The stairs have risers of 180 mm, but the robot's axles are only 150 mm above the floor. Its wheels must therefore dent and wrap over a nosing, with no air to lose. Design the elastic body of the wheel.

All from the axle's centre:
- hub spigot, 40 mm diameter
- six metal clamping sleeves, 10 mm diameter and 45 long, on a 100 mm circle; a 150 mm disc closes the outer side
- a separate 5 mm tread band, which brings the wheel to 300 mm diameter
- six 8 mm pins, in line with the sleeves, through the rim at 136 mm radius, which swing as the rim moves; links on the inboard side hold the rim sideways
- a gear case beside the wheel reaches out to 80 mm radius toward the steps and must never touch one

It carries 200 N on the flat, up to 400 N on a nosing, and 48 N·m. Outdoors all year; 80 pieces a year.

Load and torque have to pass through something that folds, so I use 18 curved spokes between a stiff core and a thin rim, all one piece. Polyurethane rubber of 95 Shore A is stiff enough to carry the robot on spokes 7.5 mm thick. It has to be a polyether grade, as polyester ones break down in the wet. The rim is 290 mm outside and 6 mm thick, thin enough to wrap an edge. The spokes run on into it. Left whole, their round ends would stand 1.75 mm out of it, and the tread can't seat on lumps, so they are cut off flush at 290 mm.

The spokes sweep 40 degrees, so they bend from the start and don't buckle suddenly. They flex at every turn of the wheel, and sharp corners where they meet core, rim and pin bosses would start cracks, so these are rounded to 2 mm. I estimate 15 mm of sag on the flat and 36 mm at 400 N on a nosing, still to be tested. At about 52 mm the spokes should lie solid. That leaves 98 mm from axle to step, 18 clear of the gear case.

The core is ribbed to save rubber. It stands 2.5 mm proud of the 40 mm wheel on each side, as do the pin bosses, which keeps the links off the spokes. The steps that this leaves on the spokes' sides are still drawn sharp, and could start cracks too: the mould must round these to 1 mm. The holes for spigot and sleeves are moulded tight; those for the pins are 8.5 mm, so the pins turn. A simple pot mould presses it.

CAD program (CadQuery, mm):

```python
"""Tyre. One moulding: cored centre, swept spokes, and a rim thin enough to wrap a nosing.

Estimates, still to be tested: at 95 Shore A it sags 15 mm under 200 N on the flat. On a nosing the spokes lie down on each other and stiffen: 25 mm at 260 N,
36 mm at 400 N, the most of a loaded climb, and 50 mm at 750 N. At 52 mm two spokes lie solid between rim and core, as the bump stop."""

from math import cos, radians, sin
import cadquery as cq

WHEEL_D, WHEEL_W = 300, 40
SPOKES, SPOKE_T, SPOKE_SWEEP, RIM_T, SPOKE_ROOT_R = 18, 7.5, 40, 6, 72
SPOKE_FILLET = 2  # where the spokes meet core, rim and pin bosses: a sharp corner would crack
TREAD_T = 5
RIM_R = WHEEL_D / 2 - TREAD_T
TYRE_BOSS = 2.5  # core and bolt bosses stand proud, and keep the links off the spokes
WHEEL_CIRCLE = 100
WHEEL_SPIGOT = 40
KNEE_PLAY = 0.5
CORE_W = WHEEL_W + 2 * TYRE_BOSS
RIM_BOLT_R = 136
KNEES = 6
HUB_SLEEVE, RIM_PIN_D = 10, 8  # the screws clamp on sleeves and pins through the tyre
RIM_WASHER_D = 15


def polar(r, angle):
    return r * cos(radians(angle)), r * sin(radians(angle))


def arc_slot(points, width):
    start, middle, end = [cq.Vector(*p) for p in points]
    centre = cq.Edge.makeThreePointArc(start, middle, end).arcCenter()

    def beside(point, distance):
        moved = point + (point - centre).normalized() * distance
        return moved.x, moved.y

    return (
        cq.Workplane("XY")
        .moveTo(*beside(start, width / 2))
        .threePointArc(beside(middle, width / 2), beside(end, width / 2))
        .tangentArcPoint(beside(end, -width / 2), relative=False)
        .threePointArc(beside(middle, -width / 2), beside(start, -width / 2))
        .tangentArcPoint(beside(start, width / 2), relative=False)
        .close()
        .val()
    )


rim = RIM_R - RIM_T
spoke = arc_slot(
    [polar(SPOKE_ROOT_R - 3, -SPOKE_SWEEP), polar(108, -0.64 * SPOKE_SWEEP), polar(rim + 4, 6)],
    SPOKE_T,
)
gaps = (  # the room between the spokes
    cq.Sketch()
    .circle(rim)
    .circle(SPOKE_ROOT_R, mode="s")
    .parray(0, 0, 360, SPOKES)
    .face(spoke, mode="s")
    .reset()
    .parray(RIM_BOLT_R, 0, 360, KNEES)
    .circle(RIM_WASHER_D / 2, mode="s")
    .reset()
    .vertices()
    .fillet(SPOKE_FILLET)
    .reset()
)
core = (
    cq.Sketch()
    .circle(SPOKE_ROOT_R)
    .circle(SPOKE_ROOT_R - 8, mode="s")
    .parray(45, 0, 360, 6)
    .rect(44, 6)
    .reset()
    .parray(WHEEL_CIRCLE / 2, 0, 360, 6)
    .circle(9)
    .reset()
    .circle(WHEEL_SPIGOT / 2 + 6)
    .parray(RIM_BOLT_R, 0, 360, KNEES)
    .circle(RIM_WASHER_D / 2)
    .reset()
    .clean()
)

tyre = (
    cq.Workplane("XY")
    .circle(RIM_R)  # the spokes end flush with it, so that the tread seats
    .circle(SPOKE_ROOT_R - 3)
    .extrude(WHEEL_W / 2, both=True)
    .cut(cq.Workplane("XY").placeSketch(gaps).extrude(WHEEL_W / 2, both=True))
    .union(cq.Workplane("XY").placeSketch(core).extrude(CORE_W / 2, both=True))
)
side = cq.Workplane("XY", origin=(0, 0, CORE_W / 2))
tyre = (
    tyre.copyWorkplane(side)
    .pushPoints([(0, 0)])
    .hole(WHEEL_SPIGOT - 1)  # stretched onto the hub
    .polarArray(WHEEL_CIRCLE / 2, 0, 360, 6)
    .hole(HUB_SLEEVE - 0.3)
    .polarArray(RIM_BOLT_R, 0, 360, KNEES)
    .hole(RIM_PIN_D + KNEE_PLAY)  # these pins turn with the links
)

result = tyre
```
